- Right-hand support of a tilting camera, which also leads its cable across the tilt axis. 20 a year; dust and drips.
- Datum: x forward, z up, y distance outward from the head's middle. Tilt axis: x -2, z 102.
- Yoke plate: flank y 19, foot z 70. M2.5 threads (13.3, 73.3), (-14.3, 73.3); 2 mm dowels (2, 72.3), (-8, 72.3), 2.5 proud.
- Tilt shaft: 8 mm, in a bearing 8 x 12 x 3.5.
- Camera flank y 18.5; lamp housing y 27.5, with a 0.5 mm shim on the bearing.
- Felt ring against the camera: 17.5 x 20.6 x 1, pressed to 0.9.
- Cable: rises from x 6.3, y 21.75 in a 3.6 mm sleeve, then coils flat round the shaft, 2.75 wide, outer radius 8.9.
- Camera's stop pin: 2 mm, radius 13, to y 21.5, at 185° when level (from x toward z). Travel -20° to +90°; 0.37 N m.

Camera and lamp leave 9 mm between them, and the cable wants most of it. The plate is 5.5 mm thick, so a 3.5 mm hole can climb inside it with 1 mm of wall on each side and grip the sleeve. The hole breaks into a round chamber, 18 mm wide and reaching to y 22.6, where the flat cable coils.

Behind the chamber only 1.9 mm of plate remains, too little for a bearing. A 19 mm boss brings the outside to y 27. The bearing goes in from there, 3.5 mm deep, against a lip of 0.9 mm.

A shallow seat of 20.1 mm diameter grips the felt ring, which keeps dust out of the coil. The stop is a curved groove, 2.3 mm wide and 3 mm deep, so the pin's tip stays clear of its floor. It takes 0.37 / 0.013 = 28 N.

Two dowel holes place the bearing, and the screws only clamp. The cheek is milled from 6061 plate on both sides, with the cable hole drilled from the foot.

The model, in FreeCAD:

```python
"""Cheek right. Here y points to the left, so this cheek lies from y -19 to y -27."""

import math
import FreeCAD as App
import Part
from FreeCAD import Vector

TILT_RANGE = (-20, 90)
SMALL_BEARING = (8, 12, 3.5)
BEARING_GRIP = 0.008
PIN_SLIP = 0.02
SMALL_PIN_D = 2
YOKE_TOP = 70
TILT_X, TILT_Z, CHEEK_IN, CHEEK_OUT, CHEEK_BOSS = -2, 102, 19, 24.5, 27
CHEEK_SCREWS = [(13.3, 73.3), (-14.3, 73.3)]
CHEEK_DOWELS = [(2, 72.3), (-8, 72.3)]
COIL_R = 8.3
CABLE_UP = (TILT_X + COIL_R, -(CHEEK_IN + CHEEK_OUT) / 2)  # the cable's way up the right cheek
TILT_STOP_R, TILT_STOP_ANGLE = 13, 185
BAND_Y = 18.5
UP = Vector(0, 0, 1)
LEFT = Vector(0, 1, 0)
RIGHT = Vector(0, -1, 0)
CLEARANCE = {1.6: 1.8, 2: 2.2, 2.5: 2.7, 3: 3.4, 4: 4.5}
SUNK_HEAD = 2.24


def polar(r, angle, x=0, y=0):
    return x + r * math.cos(math.radians(angle)), y + r * math.sin(math.radians(angle))


def turned(profile, at, way):
    """The solids of a half section: (radius, depth) corners, from a point along a direction."""
    solids = []
    for (r1, z1), (r2, z2) in zip(profile, profile[1:]):
        if z1 == z2:
            continue
        if r1 == r2:
            solids.append(Part.makeCylinder(r1, z2 - z1, at + way * z1, way))
        else:
            solids.append(Part.makeCone(r1, r2, z2 - z1, at + way * z1, way))
    return solids


def drilled(at, way, d, depth):
    r = d / 2
    return turned([(r, 0), (r, depth), (0, depth + 0.6 * r)], at, way)


def reamed(at, way, d, depth):
    r, mouth, lift = d / 2, d + 0.5, 0.3
    return turned([(mouth / 2 + lift, -lift), (r, mouth / 2 - r), (r, depth), (r - 0.1, depth), (r - 0.1, depth + 0.6)], at, way)


def bored(at, way, d, depth):
    r, mouth = d / 2, d + 0.6
    return turned([(mouth / 2, 0), (r, mouth / 2 - r), (r, depth)], at, way)


def bearing_seat(at, way, bearing, depth):
    return bored(at, way, bearing[1] - BEARING_GRIP, depth)


def sunk(at, way, screw, depth, head=SUNK_HEAD):
    """A clearance hole with a countersink."""
    r, mouth, lift = CLEARANCE[screw] / 2, head * screw, 0.3
    return turned([(mouth / 2 + lift, -lift), (r, mouth / 2 - r), (r, depth)], at, way)


def outline(corners, y):
    """A face through corners (x, z), or (x, z, radius) where it is rounded."""
    points = [Vector(c[0], y, c[1]) for c in corners]
    starts, arcs, ends = [], [], []
    for i, (corner, p) in enumerate(zip(corners, points)):
        if len(corner) == 2:
            starts.append(p)
            arcs.append(None)
            ends.append(p)
            continue
        radius = corner[2]
        back = (points[i - 1] - p).normalize()
        ahead = (points[(i + 1) % len(points)] - p).normalize()
        half = back.getAngle(ahead) / 2
        reach = radius / math.tan(half)
        middle = p + (back + ahead).normalize() * (radius / math.sin(half) - radius)
        starts.append(p + back * reach)
        ends.append(p + ahead * reach)
        arcs.append(Part.Arc(starts[-1], middle, ends[-1]).toShape())
    edges = []
    for i, arc in enumerate(arcs):
        edges.append(Part.LineSegment(ends[i - 1], starts[i]).toShape())
        if arc:
            edges.append(arc)
    return Part.Face(Part.Wire(edges))


def disc(d, start, end):
    """A cylinder on the tilt axis, between two distances from the middle of the head."""
    return Part.makeCylinder(d / 2, end - start, Vector(TILT_X, -start, TILT_Z), RIGHT)


def arc_slot(radius, start, end, width, x, y, z):
    def point(r, angle, centre=(x, z)):
        px, pz = polar(r, angle, *centre)
        return Vector(px, y, pz)

    inner, outer, middle = radius - width / 2, radius + width / 2, (start + end) / 2
    start_cap = point(width / 2, start - 90, polar(radius, start, x, z))
    end_cap = point(width / 2, end + 90, polar(radius, end, x, z))
    arcs = [
        Part.Arc(point(outer, start), point(outer, middle), point(outer, end)),
        Part.Arc(point(outer, end), end_cap, point(inner, end)),
        Part.Arc(point(inner, end), point(inner, middle), point(inner, start)),
        Part.Arc(point(inner, start), start_cap, point(outer, start)),
    ]
    return Part.Face(Part.Wire([arc.toShape() for arc in arcs]))


SMALL_RELIEF_D = 10.8
STOP_GROOVE = 2.3
YOKE_FRONT = 17.5
CABLE_WAY = 3.5
CHAMBER_FLOOR = 22.6
TILT_COLLAR_D = 18
GUARD_OUT = 23.1
FELT_GRIP, FELT_PRESSED = 0.5, 0.9  # felt rings, each tight in its seat, keep dust from the gears in the left cheek and the coiled cable in the right one
TILT_SEAL = (TILT_COLLAR_D - FELT_GRIP, 20.6, 1)
TILT_SEAL_SEATS = GUARD_OUT + FELT_PRESSED, BAND_Y + FELT_PRESSED
CHEEK, CHEEK_BOSS_D, CHEEK_EDGE = [(YOKE_FRONT, YOKE_TOP), (YOKE_FRONT, 82, 10), (12.7, 117, 8), (-4, 117, 30), (-23, 112.5, 6), (-23, YOKE_TOP)], 19, 1.1


def cheek_holes():
    holes = []
    for x, z in CHEEK_SCREWS:
        holes += sunk(Vector(x, -CHEEK_OUT, z), LEFT, 2.5, CHEEK_OUT - CHEEK_IN)
    for x, z in CHEEK_DOWELS:
        holes += reamed(Vector(x, -CHEEK_IN, z), RIGHT, SMALL_PIN_D + PIN_SLIP, 3)
    holes += bearing_seat(Vector(TILT_X, -CHEEK_BOSS, TILT_Z), LEFT, SMALL_BEARING, SMALL_BEARING[2])
    return holes + drilled(Vector(*CABLE_UP, YOKE_TOP), UP, CABLE_WAY, TILT_Z - YOKE_TOP - 1)


plate = outline(CHEEK, -CHEEK_IN).extrude(RIGHT * (CHEEK_OUT - CHEEK_IN))
rims = [e for e in plate.Edges if e.BoundBox.YLength < 0.01 and e.CenterOfMass.z > YOKE_TOP + 1]
plate = plate.makeChamfer(CHEEK_EDGE, rims)
plate = plate.fuse(disc(CHEEK_BOSS_D, CHEEK_OUT, CHEEK_BOSS)).removeSplitter()

# the coiled cable's chamber, the seat of its felt, the bearing's relief, and the tilt stop
plate = plate.cut(disc(TILT_COLLAR_D, CHEEK_IN, CHAMBER_FLOOR))
plate = plate.cut(disc(TILT_SEAL[1] - FELT_GRIP, CHEEK_IN, TILT_SEAL_SEATS[1]))
plate = plate.cut(disc(SMALL_RELIEF_D, CHEEK_IN, CHEEK_BOSS))
groove = arc_slot(TILT_STOP_R, TILT_STOP_ANGLE + TILT_RANGE[0], TILT_STOP_ANGLE + TILT_RANGE[1], STOP_GROOVE, TILT_X, -CHEEK_IN, TILT_Z)
plate = plate.cut(groove.extrude(RIGHT * 3))

for hole in cheek_holes():
    plate = plate.cut(hole)

result = plate.removeSplitter()
Part.show(result)
```
